This link carries the claw of a desktop robot arm. Datum: elbow axis, x toward the wrist, y left. An M4 axle joins it to the main arm, whose prongs lie beyond y = -7.3 and between y = 3.5 and 10.5, the latter with a 10 mm end radius. On the side that this link folds toward, that prong swells to 17 mm from the main arm's centre line at 18 mm from the axis, and to 21 mm at 39 mm. The links fold to between 28 and 146 degrees.

At x = -57 a push rod, filling y = 16.5 to 22, drives it on an M4 pivot with up to 40 N. At x = 147 the wrist's tongue, 9 mm thick and centred on y = 0, turns on another M4 screw; claw and piece weigh about 2 N. A levelling rod passes at y = -10. The claw's lead, with a socket 14 x 7.6 x 2.5 mm, should be able to run inside from wrist to elbow, under a separate lid 32 x 13 mm with two screws 24 mm apart. The print beds are 250 mm square. 300 a year.

The rod pushes about 19 mm to the left of the beam's middle, so the tail tries to twist the link on its axle. A lug therefore runs out to y = 28. With the beam it gives two bores, 10.2 and 17.2 mm long, on either side of the main arm's left prong.

The tail forks round the rod, with 0.3 mm of play a side and a pocket for the nut. The beam is 14 mm wide and tapers toward the wrist. There it widens to a fork of 18.6 mm with a 9.6 mm slot, which still clears the levelling rod by 0.7 mm.

A duct 9.4 mm wide runs from the wrist fork to a sloped hatch behind the elbow. An outlet below the hatch lets lead and socket down toward the main arm.

At 215 mm the link fits the bed in one piece. It is printed in PLA on its right side, beads along the bending load. The wrist fork stands 2.3 mm proud of the beam on that side, so the beam needs supports, as do the tail and the slots. Each fork is reamed to 4.03 mm in one pass.

The part in FreeCAD (millimetres):

```python
"""Forearm."""

import math
import FreeCAD as App
import Part
from FreeCAD import Vector

FOREARM_LENGTH = 147
CRANK_LENGTH = 57  # from the elbow to the push rod's pivot
PLAY = 0.3  # between printed faces that slide
PIVOT_BORE = 4.03
LEAD_IN = 0.4
NUT_PLAY = 0.25  # across the flats of a pocket
NUT = {3: (5.5, 2.4, 4), 4: (7, 3.2, 5), 6: (10, 5.2, 7)}
ARM_LEFT = 10.5
PRONG_Y = 3.5  # inner face of the main arm's left prong
STRAIGHT_ROD_Y = (16.5, 22)
CLEVIS_Y = (ARM_LEFT + PLAY, 26.5)
CLEVIS_NUT_Y = CLEVIS_Y[0] + 2.9
BEAM_HALF, FORK_HALF, TONGUE_HALF, ELBOW_LUG_Y = 7, 9.3, 4.5, 28
HATCH = ((-42, 20), (-8, 29.5))  # ends of the slope that carries the lid
HATCH_L = 16
HATCH_W = 8.4
DUCT_W = 9.4
OUTLET_L = 8
HATCH_SCREWS = [(-12, 0), (12, 0)]


def spot(radius, degrees, about=(0, 0)):
    return about[0] + radius * math.cos(math.radians(degrees)), about[1] + radius * math.sin(math.radians(degrees))


def contour(circles):
    """The face that a taut band makes round circles (x, y, r), taken anticlockwise; r = 0 is a corner, r < 0 a hollow."""
    spans = []
    for (ax, ay, ar), (bx, by, br) in zip(circles, circles[1:] + circles[:1]):
        out = math.degrees(math.atan2(by - ay, bx - ax) - math.acos((ar - br) / math.hypot(bx - ax, by - ay)))
        spans.append((spot(ar, out, (ax, ay)), spot(br, out, (bx, by)), out))
    edges = []
    for (x, y, r), (_, arrive, before), (leave, reach, after) in zip(circles, spans[-1:] + spans, spans):
        if r:
            sweep = (after - before) % 360 if r > 0 else -((before - after) % 360)
            middle = spot(r, before + sweep / 2, (x, y))
            edges.append(Part.Arc(Vector(*arrive, 0), Vector(*middle, 0), Vector(*leave, 0)).toShape())
        edges.append(Part.LineSegment(Vector(*leave, 0), Vector(*reach, 0)).toShape())
    return Part.Face(Part.Wire(edges))


def corners(*points):
    """A polygon's face."""
    return Part.Face(Part.makePolygon([Vector(x, y, 0) for x, y in points + points[:1]]))


def hexagon(flats):
    return corners(*[spot(flats / math.sqrt(3), 60 * k) for k in range(6)])


def pocket(d):
    return hexagon(NUT[d][0] + NUT_PLAY)


def across(face, y0, y1, at=(0, 0)):
    """Extrudes an outline in x and z from y0 to y1."""
    outline = face.rotated(Vector(0, 0, 0), Vector(1, 0, 0), 90).translated(Vector(at[0], y1, at[1]))
    return outline.extrude(Vector(0, y0 - y1, 0))


def upright(face, z0, z1):
    """Extrudes an outline in x and y from z0 to z1."""
    return face.translated(Vector(0, 0, z0)).extrude(Vector(0, 0, z1 - z0))


def bore(at, y0, y1):
    """A pivot's bore from y0 to y1, with a lead-in at each mouth."""
    r = PIVOT_BORE / 2
    section = corners((0, y0), (r + LEAD_IN, y0), (r, y0 + LEAD_IN), (r, y1 - LEAD_IN), (r + LEAD_IN, y1), (0, y1))
    return section.revolve(Vector(0, 0, 0), Vector(0, 1, 0), 360).translated(Vector(at[0], 0, at[1]))


def rims(part):
    """The edges round a link's two sides: all that don't run straight across it."""
    return [e for e in part.Edges if not (isinstance(e.Curve, Part.Line) and abs(e.Curve.Direction.y) > 0.999)]


def on_side(part, y):
    return [e for e in part.Edges if abs(e.BoundBox.YMin - y) < 0.01 and abs(e.BoundBox.YMax - y) < 0.01]


def clevis(x):
    """Bore and nut pocket of a fork round the straight rod"""
    return [
        across(pocket(4), CLEVIS_Y[0] - 4, CLEVIS_NUT_Y, (x, 0)),
        bore((x, 0), CLEVIS_NUT_Y, STRAIGHT_ROD_Y[0] - PLAY),
        bore((x, 0), STRAIGHT_ROD_Y[1] + PLAY, CLEVIS_Y[1]),
    ]


HATCH_ANGLE = math.degrees(math.atan2(HATCH[1][1] - HATCH[0][1], HATCH[1][0] - HATCH[0][0]))
HATCH_PLACE = App.Placement(Vector((HATCH[0][0] + HATCH[1][0]) / 2, 0, (HATCH[0][1] + HATCH[1][1]) / 2),
                            App.Rotation(Vector(0, 1, 0), -HATCH_ANGLE))

tail, fork = -CRANK_LENGTH, FOREARM_LENGTH - 31

# beam, tapering to the wrist
beam = contour([(0, 0, 9), (58, -94, -100), (fork + 7, 5.6, 0), (fork + 7, 19.6, 0), (22, -29.5, 60), (*HATCH[1], 0), (*HATCH[0], 0), (-44, 9, 0), (-26, -13, -18)])
forearm = across(beam, -BEAM_HALF, BEAM_HALF)
forearm = forearm.makeChamfer(2.5, [e for e in rims(forearm) if e.CenterOfMass.z > 21 and e.CenterOfMass.x > HATCH[1][0]])
forearm = forearm.makeChamfer(0.8, [e for y in (-BEAM_HALF, BEAM_HALF) for e in on_side(forearm, y)
                                    if 40 < e.CenterOfMass.x < fork and e.CenterOfMass.z < 7])

# wrist fork
head = across(contour([(fork, 5.6, 0), (fork + 2, -14.4, -20), (FOREARM_LENGTH, 0, 5), (131, 12.6, 6), (fork, 20.4, 0)]), -FORK_HALF, FORK_HALF)
head = head.common(upright(corners((fork, -BEAM_HALF + 2), (fork + 7, -FORK_HALF), (160, -FORK_HALF), (160, FORK_HALF), (fork + 7, FORK_HALF), (fork, BEAM_HALF - 2)), -10, 30))
head = head.makeFillet(0.8, [e for y in (-FORK_HALF, FORK_HALF) for e in on_side(head, y) if e.CenterOfMass.x > fork + 7.1])
forearm = forearm.fuse(head).removeSplitter()
forearm = forearm.cut(across(corners((133, -10), (160, -10), (160, 20), (143, 20), (140, 12), (137, 6)), -TONGUE_HALF - PLAY, TONGUE_HALF + PLAY))

# outer lug of the elbow and tail, on the left, where the beam keeps its square edge
square = beam.common(corners((tail, -12), (40, -12), (40, 12), (tail, 12))).Faces[0]
forearm = forearm.fuse(across(square, 0, BEAM_HALF)).removeSplitter()
lug = across(contour([(0, 0, 9), (20, -0.5, 0), (40, 4.4, 0), (40, 10, 0), (6, 6, 10), (-40, 7, 6), (tail, 0, 6.2), (-38, -11, -15), (-26, -13.5, -18)]), BEAM_HALF, ELBOW_LUG_Y)
lug = lug.common(upright(corners((40, BEAM_HALF), (40, ARM_LEFT + 2.5), (12, ELBOW_LUG_Y), (-13, ELBOW_LUG_Y), (-16, CLEVIS_Y[1]), (tail - 8, CLEVIS_Y[1]), (tail - 8, CLEVIS_Y[0]),
                                 (-48, CLEVIS_Y[0]), (-43, BEAM_HALF)), -20, 30))
forearm = forearm.fuse(lug).removeSplitter()
forearm = forearm.cut(across(corners((tail - 9, -12), (-25, -12), (-25, -4), (tail + 9, 6), (tail + 9, 16), (tail - 9, 16)), STRAIGHT_ROD_Y[0] - PLAY, STRAIGHT_ROD_Y[1] + PLAY))
forearm = forearm.cut(across(contour([(-39, 8.5, 2), (-13, 8.5, 2), (-11, 10.5, 2)]), ARM_LEFT + 2.5, ELBOW_LUG_Y))

# room for the main arm's left prong
forearm = forearm.cut(across(contour([(0, 0, 11.2), (-26, -14, 0), (52, -14, 0), (52, -1, 0), (34, 6.2, 0), (17, 9.8, 0)]), PRONG_Y - PLAY, ARM_LEFT + PLAY))

# wire duct from the fork to the hatch; under the hatch an outlet passes a lead and its socket down to the main arm's wire way
forearm = forearm.cut(across(corners((-33, 13), (18, 13), (36, 8.4), (fork + 6, 7.6), (143, 4), (143, 10), (fork + 13, 15.8), (fork, 17.2), (24, 27.4), (-7, 26.6), (-9, 21.5), (-33, 15.5)),
                             -DUCT_W / 2, DUCT_W / 2))
hatch_cuts = [
    Part.makeBox(HATCH_L, HATCH_W, 9, Vector(-HATCH_L / 2, -HATCH_W / 2, -8.5)),
    Part.makeBox(OUTLET_L, HATCH_W, 22, Vector(-OUTLET_L / 2, -HATCH_W / 2, -29)),
]
for x, y in HATCH_SCREWS:
    hatch_cuts.append(Part.makeCylinder(0.85, 8, Vector(x, y, -7.5)))
for tool in hatch_cuts:
    forearm = forearm.cut(tool.transformed(HATCH_PLACE.toMatrix()))

pivots = [
    bore((0, 0), -BEAM_HALF, PRONG_Y - PLAY),
    bore((0, 0), ARM_LEFT + PLAY, ELBOW_LUG_Y),
    bore((FOREARM_LENGTH, 0), -FORK_HALF, -TONGUE_HALF - PLAY),
    bore((FOREARM_LENGTH, 0), TONGUE_HALF + PLAY, FORK_HALF),
]
for tool in pivots + clevis(tail):
    forearm = forearm.cut(tool)

result = forearm.removeSplitter()
Part.show(result)
```
